This is the front end of a zoom camera's housing on an outdoor robot: it holds the window, shades it, and closes the tube. 100 a year.

Origin: camera axis, at the tube's end face; z forward.
- Tube outline: half circle of radius 55, flanks down to y = −32, slants to (±34, −63), flat belly, corner radii 20 and 7. It has M4 threads at (±42, −39) and (±40, 26), with solid metal round each.
- A 1 mm rubber seal on that face must be set to 0.8.
- Lens: front rim of radius 21 at z = 15, seeing 30° to every side.
- Window: glass, 76 × 3, bonded from outside.
- Wiper drive: M8 bush for a 10 mm wall, at (−42, −16).
- The camera's carrier, about 0.4 kg with its load, screws on from behind with two M3 at (±16, −52), z = 11.

Rain, snow, low sun.

At 100 a year a die would cost more than milling, so it comes from a 6061 block and is powder coated.

The face is 10 mm thick, from z = 11 to 21, which suits the wiper's bush and gives the carrier 6 mm of M3 thread. A 76.4 mm seat, 3.1 deep, sets the glass just under the surface. The 66 mm aperture behind it leaves a 5 mm ledge for the bond.

A rim 4 mm outside the tube overlaps it by 3, with 0.8 of play for extrusion tolerance and paint. Four 7.5 mm bosses, 0.8 high, stand on the tube at its screws and set the seal.

The visor is the rim carried forward: 38 mm at the crown, slanting to nothing 26 mm below the axis. From the lens's rim its tip lies 34 out and 42 ahead, or 39°, so the view stays free. Low sun it can't stop: from ahead and less than 39° above the axis, it reaches the whole lens, and the robot has to look from another side.

The part in FreeCAD (millimetres):

```python
"""Camera cap. The brief's origin lies at y = 12, z = 103 here."""

import math
import FreeCAD as App
import Part
from FreeCAD import Vector

PITCH = {3: 0.5, 4: 0.7, 5: 0.8, 6: 1, 8: 1.25, 12: 1}
CLEAR = {3: 3.4, 4: 4.5, 5: 5.5, 6: 6.6, 8: 9}
RUBBER_SET = 0.8
PROFILE_PLAY = 0.8
POD_R = 55
POD_AXIS_Y = 12
POD_BOTTOM = -51
POD_FLAT = 34
POD_KNEE = -20
POD_L = 103
POD_WALL, POD_SIDE_WALL, POD_PORT_R, POD_PORTS = 3, 6, 5.5, [(-42, -27), (42, -27), (40, 38), (-40, 38)]
CAP_RIM = 4
CAP_BACK = 100
CAP_FACE = 124
CAP_FACE_T = 10
FRONT_CAP_EDGE = 2.5
CAP_BOSS_D = 7.5  # round each screw, the cap stands on the tube
VISOR_L = 38
VISOR_FROM = -14
WINDOW_D = 76
WINDOW_T = 3
APERTURE_D = 66
SLED_SCREWS = [(-16, -40), (16, -40)]
WIPER_AT = (-42, -4)


def on_top(z, points=((0, 0),)):
    return [App.Placement(Vector(x, y, z), App.Rotation()) for x, y in points]


def on_bottom(z, points=((0, 0),)):
    return [App.Placement(Vector(x, y, z), App.Rotation(Vector(1, 0, 0), 180)) for x, y in points]


def prism(face, start, end):
    """A face in XY, extruded from one height to another."""
    return face.translated(Vector(0, 0, start)).extrude(Vector(0, 0, end - start))


def drill(body, places, d, depth, sink=0, counterbore=None, point=False):
    """Holes; sink is a 90 degree countersink's diameter and counterbore a (diameter, depth)."""
    tool = Part.makeCylinder(d / 2, depth + 1, Vector(0, 0, -depth))
    if sink:
        h = (sink - d) / 2
        tool = tool.fuse(Part.makeCone(d / 2, sink / 2, h, Vector(0, 0, -h)))
    if counterbore:
        tool = tool.fuse(Part.makeCylinder(counterbore[0] / 2, counterbore[1] + 1, Vector(0, 0, -counterbore[1])))
    if point:
        tool = tool.fuse(Part.makeCone(0, d / 2, 0.18 * d, Vector(0, 0, -depth - 0.18 * d)))
    return body.cut([tool.transformed(place.toMatrix()) for place in places])


def countersink(body, places, m, depth):
    """Seats for ISO 10642 screws."""
    return drill(body, places, CLEAR[m], depth, sink=2.24 * m)


def tap(body, places, m, depth):
    """Blind threads, drilled three pitches deeper."""
    body = drill(body, places, m, depth)
    return drill(body, places, round(m - PITCH[m] + 0.01, 1), depth + 3 * PITCH[m], point=True)


CAP_FLOOR = CAP_FACE - CAP_FACE_T


def pod_outline(grow=0):
    """A round back over straight flanks and a chamfered belly."""
    lean = math.degrees(math.atan2(POD_R - POD_FLAT, POD_KNEE - POD_BOTTOM))
    belly_x = POD_FLAT - 7 * math.tan(math.radians(90 - lean) / 2)
    knee_y = POD_KNEE + 20 * math.tan(math.radians(lean) / 2)
    # centre x, centre y, radius, start angle, end angle
    bends = [
        (belly_x, POD_BOTTOM + 7, 7, -90, -lean),
        (POD_R - 20, knee_y, 20, -lean, 0),
        (0, POD_AXIS_Y, POD_R, 0, 180),
        (20 - POD_R, knee_y, 20, 180, 180 + lean),
        (-belly_x, POD_BOTTOM + 7, 7, 180 + lean, 270),
    ]
    arcs = []
    for x, y, r, start, end in bends:
        angles = [math.radians(a) for a in (start, (start + end) / 2, end)]
        arcs.append([Vector(x + (r + grow) * math.cos(a), y + (r + grow) * math.sin(a), 0) for a in angles])
    edges = []
    for arc, following in zip(arcs, arcs[1:] + arcs[:1]):
        edges.append(Part.Arc(*arc).toShape())
        edges.append(Part.makeLine(arc[2], following[0]))
    return Part.Face(Part.Wire(edges))


def pod_room():
    """The inside: thick flanks, a rib under the back, and four screw ports."""
    half_width = POD_R - POD_SIDE_WALL
    top = POD_AXIS_Y + POD_R - POD_SIDE_WALL
    room = pod_outline(-POD_WALL).common(
        Part.makePlane(2 * half_width, 3 * POD_R, Vector(-half_width, top - 3 * POD_R, 0)))
    r = POD_PORT_R
    slots = []
    for x, y in POD_PORTS:
        end = Part.Arc(Vector(0, r, 0), Vector(-r, 0, 0), Vector(0, -r, 0)).toShape()
        sides = Part.makePolygon([Vector(0, -r, 0), Vector(20, -r, 0), Vector(20, r, 0), Vector(0, r, 0)])
        slot = Part.Face(Part.Wire([end] + sides.Edges))
        angle = math.degrees(math.atan2(y - POD_AXIS_Y, x))
        slot.Placement = App.Placement(Vector(x, y, 0), App.Rotation(Vector(0, 0, 1), angle))
        slots.append(slot)
    room = room.cut(slots).Faces[0]
    return room.makeOffset2D(-3.2).makeOffset2D(3.2)


def cap(body, face, floor):
    """A socket for the tube and four screw seats in a cap's body. Its bosses pass the gasket and seat on the tube's end, metal on metal."""
    body = body.cut(prism(pod_outline(PROFILE_PLAY), CAP_BACK, POD_L + RUBBER_SET))
    body = body.cut(prism(pod_room(), CAP_BACK, floor))
    bosses = [Part.makeCylinder(CAP_BOSS_D / 2, RUBBER_SET, Vector(x, y, POD_L)) for x, y in POD_PORTS]
    body = body.multiFuse(bosses).removeSplitter()
    return countersink(body, on_top(face, POD_PORTS), 4, face - CAP_BACK)


# body and visor in one, with the back edge chamfered
front = prism(pod_outline(CAP_RIM), CAP_BACK, CAP_FACE + VISOR_L + 1)
front = front.makeChamfer(FRONT_CAP_EDGE, [e for e in front.Edges if e.CenterOfMass.z < CAP_BACK + 0.01])

# the visor rises from VISOR_FROM to its full length at the back
visor_run = POD_AXIS_Y + POD_R + CAP_RIM - VISOR_FROM
above = Part.Face(Part.makePolygon([
    Vector(-100, -100, CAP_FACE),
    Vector(-100, VISOR_FROM, CAP_FACE),
    Vector(-100, VISOR_FROM + 2 * visor_run, CAP_FACE + 2 * VISOR_L),
    Vector(-100, -100, CAP_FACE + 2 * VISOR_L),
    Vector(-100, -100, CAP_FACE),
])).extrude(Vector(200, 0, 0))
front = front.cut(above)
front = front.cut(prism(pod_outline(), CAP_FACE, CAP_FACE + VISOR_L + 2)).removeSplitter()

front = cap(front, CAP_FACE, CAP_FLOOR)
front = drill(front, on_top(CAP_FACE, [(0, POD_AXIS_Y)]), APERTURE_D, CAP_FACE_T,
              counterbore=(WINDOW_D + 0.4, WINDOW_T + 0.1))
front = tap(front, on_bottom(CAP_FLOOR, SLED_SCREWS), 3, 6)
front = drill(front, on_top(CAP_FACE, [WIPER_AT]), 8, CAP_FACE_T)

result = front.removeSplitter()
Part.show(result)
```
